Behind a socket's contact carrier, this insulator holds six brass terminals while wires are fitted and plugs pushed in. Datum: its joint with the carrier; depths run backward.

- The carrier is hollow at the joint, with room for a 3 mm high wall round the pilot. Its barriers enter the five outer cups by up to 3 mm, within 9.1 mm of their axes.
- Five 17 mm bodies at radius 18.25 mm, 72° apart, the earth at 7 o'clock seen from the front, end at 30 mm (the next one anticlockwise at 28.5). A 9 mm pilot body at the centre ends at 42 mm.
- Each has a flat at its end, 1.5 mm deep and 3 mm long, to stop it turning.
- M6 screws, 8 mm from the ends, point 55° off the radius, clockwise seen from the front. Backed out, they and their 8 mm wide clamps reach 17.7 mm from the body's axis, and the clamps 1.8 mm past its end. Screws must stay captive; a 3 mm hexagon key must reach them.
- The pilot's M3 screw, 5 mm from its end, points away from the earth and reaches 8.4 mm. Its key is 1.5 mm.
- Wires enter from behind.
- Four 3.5 mm screws at radius 44 mm, on the diagonals, hold it.
- Room: 96 mm across, 50 mm deep.
- Push 275 N; 480 V, creepage 6.35 mm; 20,000 a year.

Six deep cups in one insulating piece call for a moulding, here in flame-retardant PA6.

Each cup clears its terminal by 0.25 mm all round and has a pad that meets the flat. Beside it a hood encloses the backed-out screw and its clamp with 0.25 mm to spare, so neither can fall out. The slot in the hood is 4.5 mm wide: the 3 mm key passes, the 6 mm screw does not. The pilot's slot is 2.4 mm wide, for its 1.5 mm key and 3 mm screw. Because the screws lie 55° off the radius, the hoods stay within 38.2 mm of the centre, inside the 39 mm collar.

A funnel in each floor leads the strands into the terminal.

The long pilot stands in a central well, fluted to keep the walls between the cups even. The well's wall rises 3 mm past the joint, which lengthens the surface path there.

The core of the pilot's hood must be drawn through the fluted well, 29 mm deep. With flutes of 1.9 mm radius, a hood with square corners would stand 1.1 mm outside the well and lock the piece in its mould; a well widened to clear them would leave only 0.5 mm of wall to the cups beside it. So the hood's corners follow the well's outline, and the flutes have a radius of 2.3 mm, which leaves 1.3 mm of wall. The backed-out screw's head reaches √(1.3² + 1.5²) = 1.98 mm from the flute's centre, and passes down into the hood with 0.18 mm to spare. Past the joint the well's wall is 0.85 mm thick at its top, which keeps it clear of the cups' mouths.

The floors, 3 mm thick where the bodies rest, take the plug's push and pass it to the collar. Its four ears share it at 275 / 4 = 69 N per screw. The whole piece is 45.3 mm deep behind the joint.

The model, in CadQuery:

```python
"""Terminal cover. Five cups round the pilot's well, each with a hood that keeps its screw captive

z = 0 is the receptacle's rim, 75 mm in front of the joint with the carrier; +z faces the plug, so depths run toward -z.
+y is up, and angles run anticlockwise from +x, seen from the plug.
"""

from math import radians, tan
import cadquery as cq

DRAFT = 0.8
SHUT_OFF = 3
TAPER = tan(radians(DRAFT))
WALL, THIN, RIB = 2.5, 1.6, 1.5
PLAY = 0.25
CONTACT_R = 18.25
EARTH_AT, POLES = 240, 5
FACE_Z = -3
SHROUD_ROOM = 67.5
REGISTER = 1.5
SCREW_R = 44
SCREW_AT = 45
SCREW_HOLE = 4
SCREW_BOSS = 7
EAR_ROOT = 30
EDGE = 0.3
FLAT = 1.5
FLAT_L = 3
BOX_H = 9.4
WIRE_ENTRY = 0.8
PLATE_T = 1
PLATE_X = 2.15
STIRRUP_W = 8
STIRRUP_GAP = 0.75
SKEW = 55  # the screws lie so many degrees off the radius, which keeps the terminal block narrow


class Sleeve:
    def __init__(self, nose, body, tail, pocket, offset, screw, screw_l, screw_at, hood, key_slot):
        self.nose = nose
        self.body = body
        self.tail = tail
        self.pocket = pocket
        self.offset = offset
        self.screw = screw
        self.screw_l = screw_l
        self.screw_at = screw_at
        self.hood = hood
        self.key_slot = key_slot


POWER = Sleeve(nose=54, body=17, tail=27, pocket=7.5, offset=1.8,
               screw=6, screw_l=14, screw_at=8, hood=STIRRUP_W + 2 * PLAY, key_slot=4.5)
EARTH = Sleeve(nose=63, body=17, tail=27, pocket=7.5, offset=1.8,
               screw=6, screw_l=14, screw_at=8, hood=STIRRUP_W + 2 * PLAY, key_slot=4.5)
PILOT = Sleeve(nose=23, body=9, tail=70, pocket=3.2, offset=1.2,
               screw=3, screw_l=8, screw_at=5, hood=3.5, key_slot=2.4)
COLLAR_R = 39
COLLAR_T = 3
WELL_R = 7.1
WELL_Z = -104
FLUTE_R = 2.3  # passes the pilot's backed-out screw
GUARD_H = 3
GUARD_GROW = 1.3  # beyond the well's radius at its floor; keeps the guard clear of the cups' mouths
FUNNEL = 15


class Contact:
    def __init__(self, sleeve, radius, angle, mouth):
        self.sleeve = sleeve
        self.radius = radius
        self.angle = angle
        self.mouth = mouth


CONTACTS = [Contact(EARTH, CONTACT_R, EARTH_AT, -15),
            *[Contact(POWER, CONTACT_R, EARTH_AT + 360 / POLES * k, mouth)
              for k, mouth in enumerate((-22.5, -24, -24, -24), 1)],
            Contact(PILOT, 0, EARTH_AT - 180 + SKEW, -24)]
SEAT_Z = FACE_Z - SHROUD_ROOM - REGISTER
COVER_Z = SEAT_Z - COLLAR_T


def turned(outline):
    """An outline of (radius, z), revolved about the axis."""
    return cq.Workplane("XZ").polyline(outline).close().revolve(360, (0, 0, 0), (0, 1, 0))


def post(radius, tip, root, draft=DRAFT):
    """A drafted round with that radius at its tip, growing toward its root."""
    return turned([(0, tip), (radius, tip), (radius + abs(root - tip) * tan(radians(draft)), root), (0, root)])


def turn(body, angle):
    """A body, turned about the cover's axis."""
    return body.rotate((0, 0, 0), (0, 0, 1), angle)


def collar():
    """The plate, with four screw ears."""
    plane = cq.Workplane("XY", origin=(0, 0, COVER_Z))
    root_x = SCREW_R - (EAR_ROOT - SCREW_BOSS) / 2
    ear = (
        plane.moveTo(root_x, -EAR_ROOT / 2)
        .lineTo(SCREW_R, -SCREW_BOSS / 2)
        .threePointArc((SCREW_R + SCREW_BOSS / 2, 0), (SCREW_R, SCREW_BOSS / 2))
        .lineTo(root_x, EAR_ROOT / 2)
        .close()
        .moveTo(SCREW_R, 0)
        .circle(SCREW_HOLE / 2)
        .extrude(-COLLAR_T)
    )
    body = cq.Workplane("XY", origin=(0, 0, COVER_Z)).circle(COLLAR_R).extrude(-COLLAR_T)
    for k in range(4):
        body = body.union(turn(ear, SCREW_AT + 90 * k))
    return body


def plan_place(body, contact):
    """A body, moved onto a contact's axis, with its +x along the terminal screw."""
    return turn(turn(body, -SKEW).translate((contact.radius, 0, 0)), contact.angle)


def screw_top(sleeve):
    """How far a backed-out terminal screw's head stands from its sleeve's axis."""
    return sleeve.screw_l + (sleeve.pocket / 2 - sleeve.offset if sleeve is PILOT else PLATE_X + PLAY)


def hood_reach(sleeve):
    return screw_top(sleeve) + PLAY + (0 if sleeve is PILOT else PLATE_T + PLAY)


def cup_floor(contact):
    return contact.mouth - contact.sleeve.nose - contact.sleeve.tail - PLAY


def cup_room(contact):
    """Room for a terminal. The hood guides the clamp, and so leads the sleeve's flat onto its pad."""
    s, floor = contact.sleeve, cup_floor(contact)
    mouth = s.body / 2 + PLAY + (COVER_Z - floor) * TAPER
    guide = hood(hood_reach(s) + s.offset, s.hood, floor - STIRRUP_GAP - PLATE_T, WELL_Z if s is PILOT else COVER_Z)
    room = (
        turned([(0, floor), (s.body / 2 + PLAY, floor), (mouth, COVER_Z - 2 * EDGE), (mouth + EDGE, COVER_Z), (0, COVER_Z)])
        .cut(key_flat(s, floor, PLAY))
        .union(guide.translate((-s.offset, 0, 0)))
    )
    room = plan_place(room, contact)
    if s is PILOT:
        # The well's outline trims the hood's corners, so that its core can be drawn through the well
        room = room.intersect(well(-PLAY, floor - COLLAR_T, COVER_Z + GUARD_H))
        room = room.union(well(0, WELL_Z, COVER_Z + GUARD_H))
    return room


def well(grow, tip, root):
    """The pilot's well, fluted to keep the walls between the cups even."""
    body = post(WELL_R + grow, tip, root)
    flute = post(FLUTE_R + grow, tip, root).translate((WELL_R, 0, 0))
    for k in range(POLES):
        body = body.union(turn(flute, EARTH_AT - 180 + 360 / POLES * k))
    return body


def hood(reach, width, tip, root, bevel=0):
    """A drafted block from a cup's axis outward, with these sizes at its tip."""
    root_reach = reach + (root - tip) * tan(radians(SHUT_OFF))
    root_width = width + 2 * (root - tip) * TAPER
    body = (
        cq.Workplane("XY", origin=(0, 0, tip))
        .moveTo(reach / 2, 0)
        .rect(reach, width)
        .workplane(offset=root - tip)
        .moveTo(root_reach / 2, 0)
        .rect(root_reach, root_width)
        .loft(ruled=True)
    )
    if bevel:
        body = body.faces("<Z").edges(">X").chamfer(bevel)
    return body


def key_flat(s, z, play=0):
    """The flat on a sleeve's end, and the pad in its cup that keeps it from turning."""
    return (
        cq.Workplane("XY")
        .box(s.body, 2 * FLAT, FLAT_L, centered=(True, False, False))
        .translate((0, s.body / 2 - FLAT + play, z))
    )


def key_way(s, tail):
    """The slot in a hood's end, drafted toward its top."""
    height = s.screw_at + s.screw / 2 + 2 * COLLAR_T
    half, top = s.key_slot / 2, s.key_slot / 2 - height * TAPER
    return (
        cq.Workplane("YZ", origin=(hood_reach(s) - PLAY, 0, tail - 2 * COLLAR_T))
        .polyline([(-half, 0), (half, 0), (top, height), (-top, height)])
        .close()
        .extrude(2 * WALL)
    )


cover = (
    collar()
    .union(post(CONTACT_R + RIB, WELL_Z - WALL, COVER_Z))
    .union(well(GUARD_GROW, COVER_Z + GUARD_H, COVER_Z))
)
for contact in CONTACTS:
    s, back = contact.sleeve, cup_floor(contact) - COLLAR_T
    cup = post(s.body / 2 + PLAY + THIN, back, COVER_Z).union(
        hood(hood_reach(s) + THIN, s.hood + 2 * THIN, back, WELL_Z if s is PILOT else COVER_Z, THIN)
    )
    cover = cover.union(plan_place(cup, contact))

for contact in CONTACTS:
    s = contact.sleeve
    cover = cover.cut(cup_room(contact))
    tail = contact.mouth - s.nose - s.tail
    # A funnel leads the wire into the chamfer of its pocket
    funnel = post(s.pocket / 2 + WIRE_ENTRY - PLAY / 2, tail, tail - 2 * COLLAR_T, FUNNEL).translate(
        (-s.offset - (0 if s is PILOT else BOX_H - s.pocket) / 2, 0, 0)
    )
    cover = cover.cut(plan_place(funnel, contact))
    # The slot passes the hexagon key but not the screw
    cover = cover.cut(plan_place(key_way(s, tail), contact))

result = cover
```
